A plastic pump impeller needs a core that does not creep, because resin would lose its grip on a shaft. The resin is moulded round the core, which is then pressed on the shaft. Lengths are from the shaft's shoulder, against which the core stops.

- Shaft seat: 12.04 mm h5, bearing steel, 17 mm long; the shoulder's flat reaches 14.3 mm diameter.
- Resin hub: from 0 to 13.5 mm, 26 mm outside at the back and 24 mm at the front; leave at least 2 mm of resin round the core.
- The mould's core pin must close on the front end, so no resin enters the bore.
- Torque 10 Nm, either way; thrust along the shaft both ways.
- Pressing on may stretch the resin by 0.2% at most.
- Hot glycol coolant, -40 to 110 °C.
- 40,000 a year.

Tempered 420 stainless resists the coolant, expands nearly like the shaft and has a proof stress of 600 MPa. Type 304 would expand more and lose about a third of the lightest fit when hot, and it is too soft for the tightest.

The bore is 12.005 mm H6, so the fit is 0.016 to 0.035 mm tight. It holds over 20 Nm at the loose end. At the tight end the stress is an estimated 540 MPa, a thin margin. The 20 mm body has a 4 mm wall, and the resin stretches by about 0.13% at most.

The core is turned from bar. The body is knurled to drive the resin, and steps down to an 18 mm tail and a 15 mm nose let the resin lock it endwise both ways. The nose ends flush with the hub at 13.5 mm, where the core pin closes on it. Its wall is thin, so 3 mm of its 3.5 mm length is bored out to 12.6 mm, clear of the shaft. A 0.3 mm chamfer leads the shaft in.

The part in OpenSCAD (millimetres):

```openscad
// Hub insert. Its back end, which stops on the shaft's shoulder, is at z = -1; the nose points to +z.

$fn = 96;

HUB_H = 12.5;
HUB_BACK = -1;
INSERT_NOSE_D = 15;
RELIEF_D = 12.6;
INSERT_NOSE_L = 3.5;
RELIEF_L = 3;
INSERT_CHAMFER = 0.3;
// knurled body and its plain tail
INSERT_D = 20;
INSERT_TAIL_D = 18;
INSERT_TAIL_L = 2;
INSERT_ROUND = 0.8;
INSERT_BORE = 12.005;  // 12 mm reamer 0.005 over; H6 on h5 is 0.016 to 0.035 tight

eps = 0.01;

// Points of a quarter arc about c, counterclockwise from angle a.
function quarter(c, r, a, steps = 16) =
    [for (i = [0 : steps]) c + r * [cos(a + 90 * i / steps), sin(a + 90 * i / steps)]];

// A solid of revolution about z from (radius, z) points.
module turned(points) {
    rotate_extrude() polygon(points);
}

module insert_outside() {
    nose = INSERT_NOSE_D / 2;
    body = INSERT_D / 2;
    tail = INSERT_TAIL_D / 2;
    back = HUB_BACK + INSERT_TAIL_L;
    front = HUB_H - INSERT_NOSE_L;
    turned(concat(
        [[0, HUB_BACK], [tail, HUB_BACK], [tail, back]],
        quarter([body - INSERT_ROUND, back + INSERT_ROUND], INSERT_ROUND, -90),
        quarter([body - INSERT_ROUND, front - INSERT_ROUND], INSERT_ROUND, 0),
        [[nose, front], [nose, HUB_H], [0, HUB_H]]
    ));
}

// Reamed bore with its chamfer at the back and its relief at the nose.
module insert_bore() {
    bore = INSERT_BORE / 2;
    relief = RELIEF_D / 2;
    turned([
        [0, HUB_BACK - eps],
        [bore + INSERT_CHAMFER + eps, HUB_BACK - eps],
        [bore, HUB_BACK + INSERT_CHAMFER],
        [bore, HUB_H - RELIEF_L],
        [relief, HUB_H - RELIEF_L],
        [relief, HUB_H + eps],
        [0, HUB_H + eps]
    ]);
}

module insert() {
    difference() {
        insert_outside();
        insert_bore();
    }
}

insert();
```
